We need a hook that catches a cargo chain at any link and can't slide along it. It must take two chains: 8.7 mm bar at 28 mm pitch, and 10 mm bar at 31 mm pitch. The driver drops it on by hand, with the chain only hand-tight.

At its other end it hangs on a closed link of 14 mm round bar, 21 mm wide inside at the narrowest, and must swing freely there. The link is closed through it afterwards.

Load is 24 kN, with no yield at 36 kN. Each is pulled once to 48 kN and must still be right. It gets dragged over decks, wet and salty. Each tensioner has two, so plan 40,000 a year. The chain size must stay readable on it. We're a drop forge and can't machine hardened steel.

To hold at any link, the hook has a 12.7 mm slot that takes one link edgewise, while the next lies crosswise and bears on both sides.

To enter between the neighbouring links, the shank thins from 20.5 to about 15 mm and the bill from 19 to 8 mm. The bowl is 22 mm thick. The slot's end is the weak spot: an estimated 885 MPa at 36 kN against a yield of about 1050 MPa. The 48 kN pull may leave a small set there; both are to be tested. Stress this high calls for 42CrMo4, hardened and tempered to 38 HRC.

The eye is 14.5 mm thick to turn inside the link. Its 17 mm hole flares, so the round bar never bears on an edge. Slot and eye are forged, with 7° of draft, so nothing is cut after hardening. A panel sunk 1 mm in each face protects the size mark.

CAD program (FreeCAD, mm):

```python
"""Grab hook."""

import FreeCAD as App
import Part
from FreeCAD import Vector
from math import atan2, cos, degrees, radians, sin, sqrt, tan

HOOK_DRAFT = 7
HOOK_SLOT = 12.7  # takes a link of 5/16 in Grade 70 or 3/8 in Grade 43 chain (NACM) edgewise
HOOK_EYE_D, HOOK_HOLE, HOOK_EYE_Y, HOOK_FLARE = 38, 17, 44, 8.5
HOOK_EYE_X = (HOOK_SLOT + HOOK_EYE_D) / 2
HOOK_T, HOOK_EYE_T = 22, 14.5
SHANK = [(0, 34.7, 20.5, 6.5), (5, 34, 18.5, 6.5), (11, 32.5, 17, 6.5), (17, 31.5, 16.3, 5.9), (23, 32.5, 15.8, 5.2),
         (28, 36, 15.5, 4.7), (33, 40.7, 15, 4.5), (37, 43, 14.7, 4.5), (41, 44.1, HOOK_EYE_T, 4.5),
         (HOOK_EYE_Y, HOOK_EYE_X + HOOK_EYE_D / 2, HOOK_EYE_T, 4.5)]
BILL = [(0, 30, 19, 6.5), (5, 29.2, 17.8, 6.5), (10, 27.4, 16.5, 6.3), (15, 24.2, 15, 5.5), (20, 20, 13.5, 4.4),
        (24, 16.8, 11.3, 3.6), (28, 14.6, 9.2, 3.1), (31, 13.6, 8, 2.9)]
BOWL = [SHANK[0], (30, 35.7, HOOK_T, 5.5), (60, 35.8, HOOK_T, 5.5), (90, 35, HOOK_T, 5.5), (120, 33.4, HOOK_T, 5.5),
        (150, 31.6, 21, 6), (180, *BILL[0][1:])]
MARK_ARC, MARK_W, MARK_DEPTH = [(-8, -19), (5, -20), (17, -14.5)], 9, 1  # sunk panel for the size mark
Z = Vector(0, 0, 1)


def slope(angle):
    return tan(radians(angle))


def line(start, end):
    return Part.LineSegment(start, end).toShape()


def rounding(middle, way, up, w, thick, edge):
    """Edges round one side of a section w wide, from flat to flat, and the two points where they meet the flats."""
    def at(x, y):
        return middle + way * x + up * y

    h = thick / 2
    corner = w / 2 - h * slope(HOOK_DRAFT)
    t = edge * slope((90 - HOOK_DRAFT) / 2)
    fx, sx, sy = corner - t, corner + t * sin(radians(HOOK_DRAFT)), h - t * cos(radians(HOOK_DRAFT))
    # middle of the rounded edge
    turn = radians((90 + HOOK_DRAFT) / 2)
    mx, my = fx + edge * cos(turn), h - edge + edge * sin(turn)
    edges = [
        Part.Arc(at(fx, -h), at(mx, -my), at(sx, -sy)).toShape(),
        line(at(sx, -sy), at(w / 2, 0)),
        line(at(w / 2, 0), at(sx, sy)),
        Part.Arc(at(sx, sy), at(mx, my), at(fx, h)).toShape(),
    ]
    return edges, at(fx, -h), at(fx, h)


def hook_section(inner, outer, thick, edge):
    """A drafted, rounded section that stands between two points of the hook's outline."""
    inner, outer = Vector(*inner), Vector(*outer)
    middle = (inner + outer) * 0.5
    way = outer - inner
    w = way.Length
    way.normalize()
    right, right_start, right_end = rounding(middle, way, Z, w, thick, edge)
    left, left_start, left_end = rounding(middle, way * -1, Z * -1, w, thick, edge)
    return Part.Wire(
        left[2:] + [line(left_end, right_start)] + right + [line(right_end, left_start)] + left[:2]
    )


def hook_end(x, y, w, thick, edge):
    """Half a section, turned about its middle to round off an end of the hook."""
    middle = Vector(x, y, 0)
    low, high = middle - Z * (thick / 2), middle + Z * (thick / 2)
    side, start, end = rounding(middle, Vector(1, 0, 0), Z, w, thick, edge)
    profile = Part.Wire([line(low, start)] + side + [line(end, high), line(high, low)])
    return Part.Face(profile).revolve(middle, Z, 180)


def bowl_point(r, angle):
    return r * cos(radians(angle)), -r * sin(radians(angle))


half, eye = HOOK_SLOT / 2, Vector(HOOK_EYE_X, HOOK_EYE_Y, 0)
shank = [hook_section((half, y), (x, y), t, r) for y, x, t, r in SHANK]
bowl = [hook_section(bowl_point(half, a), bowl_point(x, a), t, r) for a, x, t, r in BOWL]
bill = [hook_section((-half, y), (-x, y), t, r) for y, x, t, r in BILL]

hook = Part.makeLoft(shank, True, False, False, 8)
for sections in (bowl, bill):
    hook = hook.fuse(Part.makeLoft(sections, True, False, False, 8))
for side, (y, x, t, r) in ((1, SHANK[-1]), (-1, BILL[-1])):
    hook = hook.fuse(hook_end(side * (half + x) / 2, y, x - half, t, r))

# flared hole of the eye
reach, lip = HOOK_HOLE / 2 + HOOK_FLARE - 1, sqrt(HOOK_FLARE**2 - 1)
flare = Part.Arc(Vector(reach, 0, -lip), Vector(HOOK_HOLE / 2, 0, 0), Vector(reach, 0, lip)).toShape()
profile = Part.Wire([
    line(Vector(0, 0, -HOOK_T / 2), Vector(reach, 0, -HOOK_T / 2)),
    line(Vector(reach, 0, -HOOK_T / 2), Vector(reach, 0, -lip)),
    flare,
    line(Vector(reach, 0, lip), Vector(reach, 0, HOOK_T / 2)),
    line(Vector(reach, 0, HOOK_T / 2), Vector(0, 0, HOOK_T / 2)),
    line(Vector(0, 0, HOOK_T / 2), Vector(0, 0, -HOOK_T / 2)),
])
hole = Part.Face(profile).revolve(Vector(0, 0, 0), Z, 360)
hole.translate(eye)
hook = hook.cut(hole)

# the mark's panel widens upwards: a bent bar with half a cone at each end
start, via, end = [Vector(x, y, HOOK_T / 2 - MARK_DEPTH) for x, y in MARK_ARC]
center = Part.Circle(start, via, end).Center
first, last = [degrees(atan2(p.y - center.y, p.x - center.x)) for p in (start, end)]
height = 2 * MARK_DEPTH
r_floor, r_top = MARK_W / 2, MARK_W / 2 + height * slope(30)
out = (start - center).normalize()
corners = [
    start - out * r_floor,
    start + out * r_floor,
    start + out * r_top + Z * height,
    start - out * r_top + Z * height,
]
mark = Part.Face(Part.makePolygon(corners + corners[:1])).revolve(center, Z, last - first)
for point, turn in ((start, first + 180), (end, last)):
    cone = Part.makeCone(r_floor, r_top, height, point, Z, 180)
    cone.rotate(point, Z, turn)
    mark = mark.fuse(cone)
mark = mark.removeSplitter()
hook = hook.cut(mark).cut(mark.mirror(Vector(0, 0, 0), Z))

result = hook
Part.show(result)
```
